Design the turning output half of a cycloidal reducer, 400 a year. Heights are in mm from its output face, angles from +x.

- Turntable: 240 spigot; M16 screws on a 320 circle, at ±7.5, ±22.5 and ±37.5° about −30, 90 and 210°.
- Cable tube: 125 diameter, seated at 16, six M6 from 0° on a 160 circle.
- Seal lip: on 420 diameter at 13. Main bearing inner ring: 360 bore, at 18 to 54.
- Three taper cups, 62 × 17, backs at 30.25, on a 270 circle at −90, 30 and 150°. No grease may pass below them.
- Discs orbit by 2.5 between 54 and 97. They need solid metal inside radius 100, outside 175, and 15 round their 65 crank bores.
- A removable flange at 97 takes half the torque.

Momentary torque is 24,500 N m, tilting moment 34,300 N m, and each cup takes 41 kN.

The flange has to be reached through the discs, which leaves three spaces between the crank bores. A post fills each: radius 109 to 168 mm, 74° wide, with 16 mm corners. A window 4 mm larger clears the 2.5 mm orbit by 1.5 mm and leaves 16 mm of disc beside the crank bores.

Cast 42CrMo4, quenched and tempered, suits the shape. A solid 420 × 97 mm blank would weigh 105 kg, for a piece of about 44 kg.

Each post has three M20 threads on a 292 mm circle and a dowel hole. One dowel stands 2 mm further in, so the flange fits one way only. The holes are reamed and the bearing seats ground with the flange screwed on, which keeps the crank bores in line.

The cup seats are blind, so no grease can pass below them. The 420 mm rim has a 30° lead-in for the seal lip.

CAD program (build123d, mm):

```python
"""Output carrier."""

import math
from build123d import *

LEAD = 1  # lead-in chamfer of the large seats, and of edges that a hand meets
BREAK = 0.5  # lead-in chamfer of small bores and pieces
MODULE = 2
SUN_TEETH = 83
PLANET_TEETH = 52
CRANKS = 3
CRANK_R = MODULE * (SUN_TEETH + PLANET_TEETH) / 2
CRANK_ANGLE = -90  # the first crank; the posts stand half way between the cranks
POST_ANGLE = CRANK_ANGLE + 180 / CRANKS
MAIN_BORE = 360
MAIN_INNER_W = 36
MAIN_SPIGOT_D = MAIN_BORE + 0.04  # m6
RIM_H = 18  # the carrier's rim, under the lower main bearing
ROOM_H = 43  # the room of the two discs
ROOM_Z0 = RIM_H + MAIN_INNER_W
ROOM_Z1 = ROOM_Z0 + ROOM_H
CARRIER_D = 420  # seal track, h8
TRACK_LEAD = (5.5, 30)  # for the seal's lip, ISO 6194-1: on the radius, degrees from the axis
CARRIER_BORE = 138
RECESS_D, RECESS_H = 240, 16  # output pilot, H7
RELIEF_D, RELIEF_H = 184, 12  # grease room round the bore
POST_R0, POST_R1 = 109, 168
POST_HALF = 37  # degrees
POST_CORNER = 16
OUTPUT_PCD = 320
OUTPUT_HOLES, OUTPUT_STEP = 6, 15  # in each group; degrees apart
OUTPUT_THREAD = (16, 2, 24, 31)
TUBE_PCD, TUBE_HOLES = 160, 6  # for the host's cable tube
TUBE_THREAD = (6, 1, 10, 14)
CUP_RELIEF_D, CUP_RELIEF_H = 54, 3  # under the lower cup's shoulder
SCREW_PCD = 292
SCREW_ANGLES = (-30, 0, 30)  # about each post
SCREW_D = 20
SCREW_THREAD = (SCREW_D, 2.5, 41, 48)
DOWEL_PCD = 242
DOWEL_INSET = (0, 2, 0)  # one stands further in, so that the flange fits only as it was finished on its carrier
DOWEL_SEAT_D = 9.98  # in the post, reamed through the flange by an undersize dowel reamer
DOWEL_HOLE_H = 24
TAPER_OD = 62
TAPER_T = 21.25
CUP_SEAT_D = TAPER_OD - 0.035  # P7, for the three cups in this part, the lower ones; the cranks' upper cups are a push fit in the flange, where shims set them
WASHER_T = 2.5
CONE_LOW_Z = ROOM_Z0 - WASHER_T  # the cones' backs
CUP_LOW_Z = CONE_LOW_Z - TAPER_T  # the cups' backs


def polar(radius, angle):
    return radius * math.cos(math.radians(angle)), radius * math.sin(math.radians(angle))


def lead_length(size, angle):
    """How far a taper of this size on the radius, at this angle from the axis, runs along it."""
    return size / math.tan(math.radians(angle))


def pattern(radius, count, start=0, within=(0,)):
    """Places on a circle: count groups from the angle start, each with the angles within."""
    return [polar(radius, start + 360 * k / count + a) for k in range(count) for a in within]


CRANK_AT = pattern(CRANK_R, CRANKS, CRANK_ANGLE)
SCREW_AT = pattern(SCREW_PCD / 2, CRANKS, POST_ANGLE, SCREW_ANGLES)
DOWEL_AT = [polar(DOWEL_PCD / 2 - inset, POST_ANGLE + 360 * k / CRANKS) for k, inset in enumerate(DOWEL_INSET)]
OUTPUT_AT = pattern(OUTPUT_PCD / 2, CRANKS, POST_ANGLE, [OUTPUT_STEP * (k - (OUTPUT_HOLES - 1) / 2) for k in range(OUTPUT_HOLES)])
TUBE_AT = pattern(TUBE_PCD / 2, TUBE_HOLES)


def at_height(places, z):
    return [(x, y, z) for x, y in places]


def half_section(*corners):
    """A half section for revolving about z, from corners (diameter, z) or (diameter, z, chamfer)."""
    with BuildSketch() as section:
        Polygon(*[(d / 2, z) for d, z, *_ in corners], align=None)
        for d, z, *size in corners:
            if size:
                chamfer(section.vertices().sort_by_distance((d / 2, z, 0))[0], size[0])
    return Plane.XZ * section.sketch


def blind_hole(d, depth, core, core_depth, mouth):
    """The room of a chamfered blind hole below z = 0: d wide to depth, core wide to core_depth, then the drill's 140 degree point."""
    with BuildPart() as room:
        steps = [(d, -depth), (core, -depth)] if core != d else []
        point = core / 2 * math.tan(math.radians(20))
        revolve(half_section((0, 0), (d + 2 * mouth, 0), (d, -mouth), *steps, (core, -core_depth), (0, -core_depth - point)), Axis.Z)
    return room.part


def tapped_hole(d, pitch, depth, drill_depth):
    return blind_hole(d, depth, round(d - pitch, 1), drill_depth, BREAK)


def cup_seat():
    """The room of a lower cup's blind seat, with a relief under its shoulder."""
    floor = CUP_LOW_Z - CUP_RELIEF_H
    with BuildPart() as room:
        revolve(half_section(
            (0, ROOM_Z0), (CUP_SEAT_D + 2 * LEAD, ROOM_Z0), (CUP_SEAT_D, ROOM_Z0 - LEAD), (CUP_SEAT_D, CUP_LOW_Z),
            (CUP_RELIEF_D, CUP_LOW_Z), (CUP_RELIEF_D, floor), (0, floor)), Axis.Z)
    return room.part


def post_outline(grow=0):
    """A post's section about +x, or what lies grow outside it: a piece of a ring with round corners."""
    with BuildSketch() as outline:
        Circle(POST_R1)
        Circle(POST_R0, mode=Mode.SUBTRACT)
        Polygon((0, 0), polar(2 * POST_R1, -POST_HALF), polar(2 * POST_R1, POST_HALF), align=None, mode=Mode.INTERSECT)
        fillet(outline.vertices(), POST_CORNER)
        if grow:
            offset(amount=grow)
    return outline.sketch


# Carrier and holding flange are a matched pair: screwed together, they are dowelled, and all their bearing seats are ground in line.
with BuildPart() as carrier:
    revolve(half_section(
        (RECESS_D, 0, LEAD), (CARRIER_D - 2 * TRACK_LEAD[0], 0), (CARRIER_D, lead_length(*TRACK_LEAD)), (CARRIER_D, RIM_H, BREAK),
        (MAIN_SPIGOT_D, RIM_H), (MAIN_SPIGOT_D, ROOM_Z0, LEAD),
        (RELIEF_D, ROOM_Z0, LEAD), (RELIEF_D, ROOM_Z0 - RELIEF_H), (CARRIER_BORE, ROOM_Z0 - RELIEF_H, LEAD),
        (CARRIER_BORE, RECESS_H, LEAD), (RECESS_D, RECESS_H)), Axis.Z)
    with BuildSketch(Plane.XY.offset(ROOM_Z0)):
        with PolarLocations(0, CRANKS, POST_ANGLE):
            add(post_outline())
    extrude(amount=ROOM_H)
    chamfer(carrier.edges().group_by(Axis.Z)[-1], LEAD)
    with Locations(*CRANK_AT):
        add(cup_seat(), mode=Mode.SUBTRACT)
    with Locations(*at_height(SCREW_AT, ROOM_Z1)):
        add(tapped_hole(*SCREW_THREAD), mode=Mode.SUBTRACT)
    with Locations(*at_height(DOWEL_AT, ROOM_Z1)):
        add(blind_hole(DOWEL_SEAT_D, DOWEL_HOLE_H, DOWEL_SEAT_D, DOWEL_HOLE_H, BREAK), mode=Mode.SUBTRACT)
    with Locations(*at_height(OUTPUT_AT, 0)):
        add(tapped_hole(*OUTPUT_THREAD), rotation=(180, 0, 0), mode=Mode.SUBTRACT)
    with Locations(*at_height(TUBE_AT, RECESS_H)):
        add(tapped_hole(*TUBE_THREAD), rotation=(180, 0, 0), mode=Mode.SUBTRACT)

result = carrier.part
```
